A floor robot's side brush is driven by a small gearbox, which this part closes toward the floor while guiding the brush shaft. Datum: the box's rim plane and the motor's axis. The rim is an outline of two arcs, 14.2 mm round the motor and 16.6 mm round the shaft, 46 mm away. Two 2 mm gear pins, 14 and 28 mm from the motor, end at 3.3 and 3.7 mm; their gears end at -5.0 and -1.3 mm, and the shaft's gear at -1.5 mm. The shaft is 7.05 mm thick near its end. It passes a 14 mm hole in the chassis floor, from 15 to 17.5 mm, and the brush hub starts at 18.1 mm. Chassis bosses meet the box 21 mm along and 18.3 mm to either side, at 1.3 mm. The box's own two screw lugs lie on the line through motor and shaft, at -16.5 and 64.9 mm from the motor. All four screws are 2.2 mm. A caught bristle pulls sideways with about 2 N. Hair, grit and mop water reach the hub. 100,000 a year.

Mop water is the reason for glass-filled PBT: it hardly swells, so the bearing keeps its clearance, and the glass keeps a long thin collar stiff.

The collar is 13.8 mm at its root, tapers at 0.7° and ends 17.1 mm above the rim. It fills the floor's hole with about 0.2 mm to spare. The last millimetre before the hub is left for a felt ring. Only the outer 2.5 mm of the collar's bore, 7.35 mm wide, guides the shaft, as near the brush's side pull as it can be. Below that the bore is relieved to 8 mm and more.

Posts inside slip over the gear pins with 2.04 mm holes and stop 0.15 mm short of the gears. An 11.4 mm boss holds the shaft's gear down with 0.3 mm of play. The roof is 1.6 mm thick. Four 1.3 mm ears take the screws, two for the chassis and two that close the box.

The part in CadQuery (millimetres):

```python
"""Brush cover. z = 0 is the box's face on the motor, 11.5 before the rim; z runs toward the floor, x from the motor to the shaft."""

import math
import cadquery as cq

THIN = 1.6
BIG, SMALL = 2.9, 2.2
CLEAR = {BIG: 3.2, SMALL: 2.5}
ARM_R, CASE_SPLIT, CASE_H = 14.2, 11.5, 16.5
STAGES = [(0.5, 12, 44, 14), (0.5, 13, 43, 14), (0.75, 11, 28, 15), (1, 11, 20, 16)]  # module, pinion, wheel, centre distance; the brush takes the first two
LAYERS = [(1.9, 3.7), (4, 6.3), (6.6, 10), (10.3, 14.5)]  # where each stage's wheel begins and ends; the brush takes the first three
centres = lambda stages: [sum(stage[3] for stage in stages[:k + 1]) for k in range(len(stages))]
GEAR_PIN_L, PIN_FEET = 14, (0.8, 1.2, 1.6)  # the pins stand in blind holes of case and cover
HUB_Z = 85.6
BRUSH_STAGES = [*STAGES[:2], (0.75, 11, 36, 18)]  # 40 to 1
*BRUSH_PINS, BRUSH_L = centres(BRUSH_STAGES)
BRUSH_Z = 56
BRUSH_R = 16.6
BRUSH_EARS, BRUSH_EAR_H = [(21, 18.3), (21, -18.3)], 12.8
BRUSH_SCREWS = [(-ARM_R - 2.3, 0), (BRUSH_L + BRUSH_R + 2.3, 0)]  # they close the case before it goes in


def polar(r, angle, about=(0, 0)):
    return about[0] + r * math.cos(math.radians(angle)), about[1] + r * math.sin(math.radians(angle))


def hull(r0, r1, length, z0, z1, draft=1):
    """Two circles on the x axis and their tangents, drawn out from z0 to z1."""
    angle = math.degrees(math.acos((r0 - r1) / length))
    return (
        cq.Workplane("XY", origin=(0, 0, z0))
        .moveTo(*polar(r0, angle))
        .threePointArc((-r0, 0), polar(r0, -angle))
        .lineTo(*polar(r1, -angle, (length, 0)))
        .threePointArc((length + r1, 0), polar(r1, angle, (length, 0)))
        .close()
        .extrude(z1 - z0, taper=draft)
    )


def disc(d, x, z0, z1, draft=1):
    """A round of diameter d at z0, drawn out to z1 and narrowing by its draft on the way."""
    height = abs(z1 - z0)
    end = d / 2 - height * math.tan(math.radians(draft))
    way = cq.Vector(0, 0, math.copysign(1, z1 - z0))
    return cq.Workplane(obj=cq.Solid.makeCone(d / 2, end, height, cq.Vector(x, 0, z0), way))


COVER_POSTS = [high + 0.35 for _, high in LAYERS[1:3]]
COLLAR_END = HUB_Z - 1 - BRUSH_Z


def brush_ears():
    """Two for the chassis' screws, and a lug at each end for the case's own."""
    height = BRUSH_EAR_H - CASE_SPLIT
    plane = cq.Workplane("XY", origin=(0, 0, CASE_SPLIT))
    ears = plane.pushPoints([(x, y - math.copysign(2, y)) for x, y in BRUSH_EARS]).slot2D(9.4, 5.4, 90).extrude(height)
    lugs = plane.pushPoints([(x - math.copysign(2, x), y) for x, y in BRUSH_SCREWS]).slot2D(9.4, 5.4).extrude(height)
    return ears.union(lugs)


inner, thrust = CASE_H - THIN, LAYERS[2][1] + 0.3
screw_holes = (
    cq.Workplane("XY", origin=(0, 0, CASE_SPLIT))
    .pushPoints(BRUSH_EARS + BRUSH_SCREWS)
    .circle(CLEAR[SMALL] / 2)
    .extrude(BRUSH_EAR_H - CASE_SPLIT)
)

result = (
    hull(ARM_R, BRUSH_R, BRUSH_L, CASE_SPLIT, CASE_H)
    .union(brush_ears())
    .cut(hull(ARM_R - THIN, BRUSH_R - THIN, BRUSH_L, CASE_SPLIT, inner))
    .union(disc(11.4, BRUSH_L, inner, thrust))
    .union(disc(13.8, BRUSH_L, CASE_H, COLLAR_END, 0.7))
    .cut(disc(8.6, BRUSH_L, thrust, COLLAR_END - 2.5))
    .cut(disc(7.35, BRUSH_L, COLLAR_END - 2.5, COLLAR_END, 0.6))
    .cut(screw_holes)
)

# Bosses that space the gears. The cover slips over their pins.
for x, top, foot in zip(BRUSH_PINS, COVER_POSTS, PIN_FEET):
    result = (
        result.union(disc(4.4, x, inner, top))
        .cut(disc(2.04, x, foot + GEAR_PIN_L + 0.1, top, -0.6))
        .cut(disc(2.7, x, top, top + (2.7 - 2.1 + 0.2) / 2, 45))
    )
```
